Wanted: the last gear of a damper actuator, turning its output shaft from -5 to 165 degrees and stopping it at both ends. Datum: shaft axis, x right, y down, z inward from the burner face.

The 9.98 mm shaft is joined by a 3 x 16 mm spring pin at z 19, along y at 0 degrees. Bush flanges, 16 mm across, face each other at z 3.5 and z 28 and take the thrust. The driving pinion has module 1, 10 teeth, 20 degrees and shift +0.4; its axis is 30 mm away, its teeth reach from z 3.75 to 14.25, and a larger wheel follows there. The ratio is 5:1.

A fixed 6 mm post stands at (-13.9, 8), up to z 13.25, on a plinth that ends at z 7.5. Mounting bosses begin at radius 27.2. Stalled torque is 4.1 Nm. It runs greased; 30,000 a year.

A 5:1 ratio gives 50 teeth, and a shift of -0.4 keeps the 30 mm centres. The tip radius is 25.6 mm, which clears the bosses by 1.6 mm. At stall the teeth carry 4,060 / 25 = 162 N on a 5 mm face, so I use sintered steel and harden it.

Pressing forms the teeth and the stop slot in one stroke. The slot is 6.8 mm wide round the 6 mm post and leaves 3.9 mm of metal under the tooth roots. The rim lies from z 8.25 to 13.25, 0.75 mm over the plinth and 1 mm short of the next wheel.

The 16 mm hub is as long as the bush flanges allow, less 0.25 mm at each end, so it locates the shaft without extra collars. The pin hole is drilled before hardening, and the bore is ground to 10 mm afterwards.

The part in CadQuery (millimetres):

```python
"""Output wheel."""

from math import acos, atan2, cos, degrees, pi, radians, sin, tan
import cadquery as cq


def polar(radius, angle, centre=(0, 0)):
    return centre[0] + radius * cos(radians(angle)), centre[1] + radius * sin(radians(angle))


def bearing(start, end):
    return degrees(atan2(end[1] - start[1], end[0] - start[0]))


AXIS = (0, 0)
POST_D = 6
SEAT_Z = 2
DECK_Z = 29.5
DOWEL_D = 3
SHAFT_BUSH = (10.02, 13, 16, 6.5)
FLANGE = 1.5
END_PLAY = 0.25
HUB_Z, HUB_TOP = SEAT_Z + FLANGE + END_PLAY, DECK_Z - FLANGE - END_PLAY
STAGES = [(0.5, 10, 46), (0.6, 15, 53), (0.6, 13, 55), (1, 10, 50)]
WHEEL_Z = [(19, 21.5), (24, 27), (14.25, 17.75), (8.25, 13.25)]
PRESSURE_ANGLE = 20
SHIFT = 0.4
BACKLASH = 0.1
SPAN = [module * (pinion + wheel) / 2 for module, pinion, wheel in STAGES]
THIRD = polar(SPAN[3], -30)
SECOND = polar(SPAN[2], 47, THIRD)
FIRST = polar(SPAN[1], 135, SECOND)
MOTOR = polar(SPAN[0], 24, FIRST)
TRAIN = [MOTOR, FIRST, SECOND, THIRD, AXIS]
WHEEL_BORE = 10
HUB_FILLET = 1
TRAVEL = (-5, 165)  # the hard stops lie 5 degrees outside the working range
STOP_R, STOP_ANGLE, STOP_PLAY = 16, 150, 0.8
SHAFT_D = 9.98
CROSS_PIN_Z = 19


def teeth(module, count, shift, angle, z, addendum=1):
    """An involute outline with a tooth at the given angle."""
    alpha, pitch = radians(PRESSURE_ANGLE), module * count / 2
    base, tip, root = pitch * cos(alpha), pitch + module * (addendum + shift), pitch - module * (1.25 - shift)
    start = max(base, root + module / 4)
    at_base = (pi / 2 + 2 * shift * tan(alpha) - BACKLASH / module / 2) / count + tan(alpha) - alpha
    radii = [start + (tip - start) * i / 4 for i in range(5)]
    flank = [(r, degrees(at_base - tan(acos(min(base / r, 1))) + acos(min(base / r, 1)))) for r in radii]
    step = 360 / count
    outline = cq.Workplane("XY", origin=(0, 0, z)).moveTo(*polar(start, angle - flank[0][1]))
    for i in range(count):
        middle = angle + i * step
        rise = [polar(r, middle - half) for r, half in flank]
        fall = [polar(r, middle + half) for r, half in reversed(flank)]
        outline = (
            outline.spline(rise[1:], includeCurrent=True)
            .threePointArc(polar(tip, middle), fall[0])
            .spline(fall[1:], includeCurrent=True)
            .threePointArc(polar(root, middle + step / 2), polar(start, middle + step - flank[0][1]))
        )
    return outline.close()


def wheel(stage):
    module, _, count = STAGES[stage]
    angle = bearing(TRAIN[stage + 1], TRAIN[stage]) + 180 / count
    return teeth(module, count, -SHIFT, angle, WHEEL_Z[stage][0])


def stop_slot(z):
    """The slot in the output wheel, whose ends meet the stop post."""
    slack = degrees(STOP_PLAY / 2 / STOP_R)
    first, last = STOP_ANGLE - TRAVEL[1] + slack, STOP_ANGLE - TRAVEL[0] - slack
    middle = (first + last) / 2
    half = (POST_D + STOP_PLAY) / 2
    inner, outer = STOP_R - half, STOP_R + half
    return (
        cq.Workplane("XY", origin=(0, 0, z))
        .moveTo(*polar(inner, first))
        .threePointArc(polar(inner, middle), polar(inner, last))
        .threePointArc(polar(half, last + 90, polar(STOP_R, last)), polar(outer, last))
        .threePointArc(polar(outer, middle), polar(outer, first))
        .threePointArc(polar(half, first - 90, polar(STOP_R, first)), polar(inner, first))
        .close()
    )


bottom, top = WHEEL_Z[3]
hub = cq.Workplane("XY", origin=(0, 0, HUB_Z)).circle(SHAFT_BUSH[2] / 2).extrude(HUB_TOP - HUB_Z)
cross_pin = cq.Workplane("XZ", origin=(0, 0, CROSS_PIN_Z)).circle(DOWEL_D / 2).extrude(SHAFT_D, both=True)

gear = (
    wheel(3)
    .extrude(top - bottom)
    .cut(stop_slot(bottom).extrude(top - bottom))
    .union(hub)
)
gear = (
    gear.edges("%CIRCLE")
    .filter(lambda edge: edge.IsClosed())
    .sort(lambda edge: edge.Center().z)[1:3]
    .fillet(HUB_FILLET)
)
result = gear.faces(">Z").workplane(origin=(0, 0, 0)).hole(WHEEL_BORE).cut(cross_pin)
```
